This is the lower half of the air junction on a rehabilitation glove's cuff. Datum: the middle of its straight wrist edge, at the seam with the cover; x toward the little finger, y toward the fingertips, z up.

- Cuff: cloth at z = -10.7, from y = 2 forward. It is flat from x = -19.5 to 11 near the wrist, widening to -29.5 to 14 at y = 38; beyond that it falls away to both sides, and the base stands free.
- Cover: meets you at z = 0 on an outline 69.8 x 38.2 mm with a bowed front. Three thread-forming screws, 2.2 x 6.5, come down at (-14, 8.5), (14, 8.5) and (0, 29), their heads seated at z = 3.7 on 1.5 mm of cover.
- Air distributor: 56 x 7 x 8.5 mm, rear face at y = 15, centred on the seam.
- Tubes, 5 mm: four leave the front at x = +/-8.3 and +/-24.9, one the rear at x = -23.
- Supply hose: 6 mm, in at the rear at x = 23; it swells to 6.3 on the distributor's barb, with the crest at y = 12. It may be tugged with 40 N.

20,000 a year.

Everything enters at the seam, so the base is an open tray into which the tubes are laid from above. It is injection moulded in ABS, which also takes glue for the cuff. Walls and floor are 1.5 mm, and the sides lean 2 degrees for release.

Half-round notches of 7.6 mm are 2.6 mm wider than the branch tubes. Two notched ribs cradle the distributor from below and hold it front and rear.

The hose is held by two slotted ribs, at y = 6 and y = 13.3. The slots are 5.9 mm wide, so the second pinches the swollen hose by 0.4 mm behind the barb's crest. The full opening, shared with the cover, is 7 mm high: the hose is gripped from its sides and doesn't push the halves apart. Its hold at 40 N is to be tested.

Three bosses rise 2.2 mm above the seam to the cover's screw seats. That gives each screw 5 mm in its boss.

The model, in CadQuery:

```python
"""Manifold base."""

import math
import cadquery as cq

DRAFT = 1
PIN_TAPER = 0.01
INNER_ROUND = 0.6
BACK_TOP = -13.7
AIR_Z = -3  # the seam's level on the glove, as BACK_TOP is the cuff's and MANIFOLD_TOP that of the cover's top; only their distances from the seam count here, where it is z = 0
VALVE_PITCH = 16.6
MANIFOLD_L = 38.5
MANIFOLD_TOP = 3.5
MANIFOLD_WALL = 1.5
MANIFOLD_HEEL, MANIFOLD_ARCS = 27.5, [(6, 76), (53, 27), (8, 65)]  # half the straight wrist edge; radius and turn of the arcs up one side
TRIM_DEEP = 0.6
INLET_X, NOTCH_D, NOTCH_L = 23, 7.6, 8
HOSE_GRIPS, HOSE_GRIP_W = (6, 13.3), 10  # ribs in both halves pinch the hose, the second on its barb behind the crest
HOSE_SLOT_W, HOSE_SLOT_H = 5.9, 7  # they pinch it from the sides, so that it doesn't prise the halves apart
CHAMBER_Y = 15
CHAMBER_L = 7
CHAMBER_W = 56
CHAMBER_H = 8.5
CRADLE_PITCH = 29
MANIFOLD_SCREWS = [(-14, 8.5), (14, 8.5), (0, 29)]  # under a thin plate stuck on top of the cover, which peels off
OUTLETS = [(k - 1.5) * VALVE_PITCH for k in range(4)]
SMALL_SCREW = (2.2, 6.5, 4.2, 1.8, 1.75, 4.6)
RIB_T = 1.2


def turned(points):
    """A solid of revolution about z from (radius, z) points."""
    return cq.Workplane("XZ").polyline(points).close().revolve(360, (0, 0, 0), (0, 1, 0))


BASE_DEEP, COVER_HIGH = AIR_Z - BACK_TOP, MANIFOLD_TOP - AIR_Z
MANIFOLD_SEAT = COVER_HIGH - TRIM_DEEP - SMALL_SCREW[3] - 0.4


def manifold_outline(inset=0):
    x, y, heading = MANIFOLD_HEEL, inset, 0
    side = [(x, y)]
    for radius, turn in MANIFOLD_ARCS:
        start, heading = heading, heading + math.radians(turn)
        x += (radius - inset) * (math.sin(heading) - math.sin(start))
        y += (radius - inset) * (math.cos(start) - math.cos(heading))
        side.append((x, y))
    outline = cq.Workplane("XY").moveTo(-MANIFOLD_HEEL, inset).lineTo(MANIFOLD_HEEL, inset)
    for point in side[1:] + [(-px, py) for px, py in reversed(side)]:
        outline = outline.tangentArcPoint(point, relative=False)
    return outline.close()


def manifold_notches():
    """Where the tubes pass the wall, at the seam."""
    outlets = (
        cq.Workplane("XZ", origin=(0, MANIFOLD_L - 3, 0))
        .pushPoints([(x, 0) for x in OUTLETS])
        .circle(NOTCH_D / 2)
        .extrude(NOTCH_L / 2, both=True)
    )
    inlets = (
        cq.Workplane("XZ", origin=(0, 1, 0))
        .pushPoints([(-INLET_X, 0), (INLET_X, 0)])
        .circle(NOTCH_D / 2)
        .extrude(NOTCH_L / 2, both=True)
    )
    return outlets.union(inlets)


def rib(origin, width, length, high):
    """A rib that widens upwards by its draft."""
    flare = 2 * high * math.tan(math.radians(DRAFT / 2))
    return (
        cq.Workplane("XY", origin=origin)
        .rect(width, length)
        .workplane(offset=high)
        .rect(width + flare, length + flare)
        .loft()
    )


def manifold_half(high, roof, edge_round):
    """A tray from the seam up, with ribs that cradle the distributor and grip the hose."""
    room = (
        manifold_outline(MANIFOLD_WALL)
        .extrude(high - roof, taper=2 * DRAFT)
        .faces(">Z").edges().fillet(INNER_ROUND)
    )
    half = (
        manifold_outline()
        .extrude(high, taper=2 * DRAFT)
        .faces(">Z").edges().fillet(edge_round)
        .cut(room)
        .cut(manifold_notches())
    )

    hose = (
        cq.Workplane("XZ", origin=(INLET_X, 0, 0))
        .slot2D(HOSE_SLOT_H, HOSE_SLOT_W, 90)
        .extrude(-CHAMBER_Y)
    )
    for y in HOSE_GRIPS:
        half = half.union(rib((INLET_X, y, 0), HOSE_GRIP_W, RIB_T, high - roof).cut(hose))

    middle = CHAMBER_Y + CHAMBER_L / 2
    chamber = cq.Workplane("XY", origin=(0, middle, 0)).box(CHAMBER_W, CHAMBER_L + 0.2, CHAMBER_H)
    for x in (-CRADLE_PITCH / 2, CRADLE_PITCH / 2):
        cradle = rib((x, middle, CHAMBER_H / 4), RIB_T, CHAMBER_L + 4, high - roof - CHAMBER_H / 4)
        half = half.union(cradle.cut(chamber))
    return half


def boss(screw, high):
    """A boss that hangs from z = 0, and the pilot hole for a thread-forming screw."""
    pilot, across = screw[4] / 2, screw[5] / 2
    deep, slope = high - 0.3, math.tan(math.radians(DRAFT))
    return turned([(0, -deep), (pilot - PIN_TAPER * deep, -deep), (pilot, -0.4), (pilot + 0.3, 0), (across, 0), (across + slope * high, -high), (0, -high)])


tip = MANIFOLD_SEAT - MANIFOLD_WALL
base = manifold_half(BASE_DEEP, MANIFOLD_WALL, 0.8).mirror("XY")
for x, y in MANIFOLD_SCREWS:
    base = base.union(boss(SMALL_SCREW, BASE_DEEP - MANIFOLD_WALL + tip + 0.2).translate((x, y, tip)))

result = base
```
